Two of these pull the lift of a shelf-carrying robot, one on each side. One end runs on a crank pin of 30 mm throw, the other on a pin between two flat bars. Both pins are 20 mm, 120 mm apart, and at both the free width is 20.6 mm.

The rod is in tension while lifting. Worst case is a 1,000 kg shelf standing 100 mm to one side: 9.2 kN along the rod at mid-stroke. It swings slowly, half a crank turn in 3 s, several hundred times a shift, in dust, without grease. It has 23 mm of room round either pin. With the lift down, the round end of a lever stands over the rod in the same plane, 43 mm from the bars' pin and 13 mm above the line through both pins. Nothing else limits its room. We build 3,000 robots a year, so 6,000 rods.

Slow swinging without grease asks for dry composite bushes. They have a 20 mm bore and 23 mm outside, and one is pressed into each end. Over 20 mm of length 9.2 kN gives 23 MPa, which such a bush bears at this speed.

The rod follows from the bushes. It is 20 mm thick, which leaves 0.3 mm a side in the gap. The eyes are 40 mm across, so 17 x 20 mm of steel remains beside the bore: 9.2 kN gives 27 MPa there, and 21 in the 22 mm waist. Plain S355 has ample margin. The waist must not grow, though: its edge lies 11 mm from the line through the pins, so it passes 2 mm under the lever. The eyes leave 3 mm of their room free.

The outline is cut from plate and both sides are faced, as rolled plate varies more than 0.3 mm. The bores are finished after that, with a 0.5 mm lead-in for pressing the bushes. Radii of 10 mm join waist and eyes. It is zinc-plated.

The model, in CadQuery:

```python
"""Connecting rod."""

import cadquery as cq

CONROD_L = 120
EYE_T = 20
EYE_R = 20
WAIST = 22
BUSH_D = 23
LEAD_IN = 0.5


def bar(eyes, r, thickness):
    """A waisted bar along X with an eye at each point."""
    length = eyes[-1][0]
    waist = (
        cq.Workplane("XY")
        .center(length / 2, 0)
        .rect(length, WAIST)
        .extrude(thickness / 2, both=True)
    )
    ends = cq.Workplane("XY").pushPoints(eyes).circle(r).extrude(thickness / 2, both=True)
    return (
        waist.union(ends)
        .edges("|Z")
        .filter(lambda e: abs(e.Center().y) > 1)
        .fillet(10)
    )


CONROD_EYES = [(0, 0), (CONROD_L, 0)]


def eyes(body, points, d):
    """Reamed holes with a lead-in, down through a plate from its top face."""
    return (
        body.faces(">Z")
        .workplane(origin=(0, 0, 0))
        .pushPoints(points)
        .cskHole(d, d + 2 * LEAD_IN, 90)
    )


rod = bar(CONROD_EYES, EYE_R, EYE_T)
result = eyes(rod, CONROD_EYES, BUSH_D)
```
